- Four a year, for a 585 g robot that steers by skidding its wheels sideways on wood, vinyl and short carpet.
- The tyre must grip for driving, roll without shaking the robot, and look like a cross-country vehicle's.
- Datum: the hub's inner face; distances run outward, in mm.
- Hub: barrel 15.5 in diameter from 0 to 9, then a flange 17 in diameter to 10.3. The tyre is fitted by hand from the inner end and must stay on by itself.
- Axle height above the floor: 21.
- A fixed housing stands 4 inboard of the datum. The outer side is open and in view; the inner side isn't seen.
- Load: 2.5 N down, 2 N sideways, 80 rpm.

Grip, stretch and solid lugs call for natural rubber pressed in a mould, even for four tyres. The mould is dear for that number, so it has only two parts and parts at the inner face, where flash isn't seen.

The tyre is 42 mm across and 10 mm wide. A 15.1 mm bore stretches 2.6% over the barrel, and a recess takes the hub's flange.

The carcass is hollowed 6.5 mm deep from the inner side, with walls of about 2.5 mm. This saves rubber and softens the tread. The hollow narrows with depth, so the core pulls out.

Twenty-four lugs, 2.4 mm wide, stand 3 mm above the carcass and wrap round the outer shoulder. The gaps between them are about 3.1 mm, so the wheel drops only 1.55² / 42 = 0.06 mm from lug to lug. Each lug has a shallow groove, 0.8 mm wide.

The model, in build123d:

```python
"""Tyre."""

from build123d import *

TYRE_D, TYRE_W, CARCASS_D, TYRE_BORE = 42, 10, 36, 15.1
SIDEWALL_D, SHOULDER_W, TREAD_W = 30, 8.6, 6
TYRE_WALL = 2.5  # hollow from the inner side
LUGS, LUG_W, SIPE_W, SIPE_DEPTH = 24, 2.4, 0.8, 0.7
HUB_D = 17
HUB_FLANGE_W = 9


def lug_outline(sink):
    """A lug from the side, across the tread and round the outer shoulder; sink lowers it to the floor of its sipe."""
    top, root = TYRE_D / 2 - sink, SIDEWALL_D / 2 + 1.2
    with BuildSketch() as outline:
        with BuildLine():
            ThreePointArc((top, TREAD_W - sink / 2), (top - 0.8, TREAD_W + 1.7 - sink), (top - 2.4, SHOULDER_W + 0.3 - sink))
            Polyline((top - 2.4, SHOULDER_W + 0.3 - sink), (root, SHOULDER_W + 0.3 - sink), (root, 0), (top, 0), (top, TREAD_W - sink / 2))
        make_face()
    return outline.sketch


def tyre_hollow():
    inner, outer, depth = TYRE_BORE / 2 + TYRE_WALL, CARCASS_D / 2 - TYRE_WALL, TYRE_W - TYRE_WALL - 1
    with BuildPart() as hollow:
        with BuildSketch(Plane.XZ) as section:
            Polygon((inner, 0), (outer, 0), (outer - 0.3, depth), (inner + 0.3, depth), align=None)
            fillet(section.vertices().group_by(Axis.Y)[-1], 1.5)
        revolve(axis=Axis.Z)
    return hollow.part


bore, seat, wall, carcass = TYRE_BORE / 2, HUB_D / 2, SIDEWALL_D / 2, CARCASS_D / 2
with BuildPart() as lug:
    extrude(Plane.XZ * lug_outline(0), LUG_W / 2, both=True)
    extrude(Plane.XZ * lug_outline(0), SIPE_W / 2, both=True, mode=Mode.SUBTRACT)
    extrude(Plane.XZ * lug_outline(SIPE_DEPTH), SIPE_W / 2, both=True)
with BuildPart() as tyre:
    with BuildSketch(Plane.XZ):
        with BuildLine():
            Polyline((seat, TYRE_W - 0.3), (seat, HUB_FLANGE_W), (bore, HUB_FLANGE_W), (bore, 0), (carcass, 0), (carcass, TREAD_W + 1),
                     (wall + 1.5, SHOULDER_W - 0.2), (wall + 0.6, SHOULDER_W - 0.2), (wall + 0.4, SHOULDER_W + 0.5), (wall - 0.4, SHOULDER_W + 0.5))
            ThreePointArc((wall - 0.4, SHOULDER_W + 0.5), ((seat + wall) / 2, TYRE_W), (seat, TYRE_W - 0.3))
        make_face()
    revolve(axis=Axis.Z)
    with PolarLocations(0, LUGS):
        add(lug.part)
    add(tyre_hollow(), mode=Mode.SUBTRACT)

result = tyre.part
```
